Design the wall that closes the nose of a slope mower between its front frame and its hood and lets cooling air in; 200 a year are needed, for use in rain and flying grass. The frame is 798 mm wide outside with vertical corners of 93 mm radius, and its top edge lies 296 mm above the floor in front and rises to about 332 mm where the side plates begin, 108 mm behind the frame's front face. The hood's outer surface is 430 mm high at 9 mm ahead of that face and rises rearward at 31 degrees; its side facets pass 538 mm at 414 mm from the middle and 266 mm behind the face, rise rearward at 25.5 degrees and fall outward at 11, and the ridges where they meet the front surface are rounded to a radius of 400 mm; the hood is 2 mm thick and rests on a rubber edge strip, and a perforated mesh, 612 × 108 mm and centred 351 mm up, goes behind the wall.

Air has to enter over the full width, yet the wall must still carry the hood's edge. I use 2 mm DC01 sheet, laser-cut flat and rolled at both corners to 93 mm inside, so that it lies against the frame. It overlaps the frame by 9 to 12 mm for the weld and ends at the side plates.

The upper edge runs 7 mm below the hood's outer surface. That leaves 5 mm under the sheet for the rubber strip.

Eight windows of 40 × 100 mm at 81 mm pitch give about 0.032 m² of opening before the mesh. The outermost end at 303.5 mm from the middle, just inside the flat front, which ends at 306 mm, so the rollers bend plain sheet. The mesh overlaps each window by 4 mm above and below. Bars 41 mm wide remain between the windows.

The model, in build123d:

```python
"""Nose wall."""

import math
from build123d import *

SIDES = (-1, 1)
UP = (Align.CENTER, Align.CENTER, Align.MIN)
BODY_X, SIDE_T = 407, 8  # outer face of the side plates
INNER_X = BODY_X - SIDE_T
SIDE_FRONT = -378
NOSE_Y, NOSE_R = -486, 93  # outer face of the front frame
NOSE_T, NOSE_Z, NOSE_END_Z, NOSE_GAP = 2, 286, 320, 7
WINDOW_W, WINDOW_H, WINDOW_Z, WINDOW_PITCH, WINDOWS = 40, 100, 351, 81, 8
HOOD_X = 414
HOOD_Y = -495
HIP_R = 400
FRONT_FACET = ((0, HOOD_Y, 430), 0, 31)
SEAM_OUT_Y = -220
SEAM_IN_Y = -173
SIDE_FACET = ((HOOD_X, SEAM_OUT_Y, 538), 11, 25.5)


def tan(degrees):
    return math.tan(math.radians(degrees))


def facet(spec, side=1, under=0):
    """The plane of a hood facet, or the parallel plane so far under it."""
    (x, y, z), fall, rise = spec
    return Plane(origin=(side * x, y, z), z_dir=(side * tan(fall), -tan(rise), 1)).offset(-under)


def outline(points, radii=None):
    """A polygon with rounded corners."""
    with BuildSketch(mode=Mode.PRIVATE) as s:
        with BuildLine():
            Polyline(*points, close=True)
        make_face()
        radii = radii if isinstance(radii, (list, tuple)) else [radii] * len(points)
        for p, r in zip(points, radii):
            if r:
                fillet(s.vertices().sort_by_distance(Vector(p))[0], r)
    return s.sketch_local


def prism(sketch, plane, start, end):
    with BuildPart(mode=Mode.PRIVATE) as p:
        with BuildSketch(plane.offset(start)):
            add(sketch)
        extrude(amount=end - start, dir=plane.z_dir)
    return p.part


def skin(faces, trim, t):
    """Sheet metal behind the given faces, trimmed, with its edges square to the sheet."""
    kept = [g for f in faces for hit in [f.intersect(trim)] if hit for g in hit.faces()]
    return Solid.thicken(Shell(kept), -t)


def nose_faces(out, end):
    """The front, the rolled corners and the sides, so far outside the front frame, back to y = 0; end only helps to leave out the back."""
    x, y = INNER_X + out, NOSE_Y - out
    block = prism(outline([(-x, 0), (-x, y), (x, y), (x, 0)], [0, NOSE_R + out, NOSE_R + out, 0]), Plane.XY, 0, 700)
    return [f for f in block.faces() if abs(f.normal_at().Z) < 0.1 and f.center().Y < end / 4]


def hood_block(under=0):
    """All that lies under the hood's three facets."""
    with BuildPart(mode=Mode.PRIVATE) as p:
        with Locations((0, (HOOD_Y + SEAM_IN_Y) / 2, 100)):
            Box(2 * HOOD_X + 40, SEAM_IN_Y - HOOD_Y + 30, 700, align=UP)
        for plane in (facet(FRONT_FACET, 1, under), *(facet(SIDE_FACET, s, under) for s in SIDES)):
            split(bisect_by=plane, keep=Keep.BOTTOM)
        fillet([e for e in p.edges() if min(abs(c) for c in e.tangent_at()) > 0.1], HIP_R - under)
    return p.part


WINDOW_X = [(k - (WINDOWS - 1) / 2) * WINDOW_PITCH for k in range(WINDOWS)]

side_view = outline([(NOSE_Y - 10, NOSE_Z), (NOSE_Y, NOSE_Z), (SIDE_FRONT, NOSE_END_Z), (SIDE_FRONT, 600), (NOSE_Y - 10, 600)])
with BuildPart() as p:
    add(skin(nose_faces(NOSE_T, SIDE_FRONT), prism(side_view, Plane.YZ, -500, 500) & hood_block(NOSE_GAP), NOSE_T))
    with BuildSketch(Plane.XZ.offset(-NOSE_Y)):
        with Locations(*[(x, WINDOW_Z) for x in WINDOW_X]):
            RectangleRounded(WINDOW_W, WINDOW_H, 4)
    extrude(amount=2 * NOSE_T, both=True, mode=Mode.SUBTRACT)

result = p.part
```
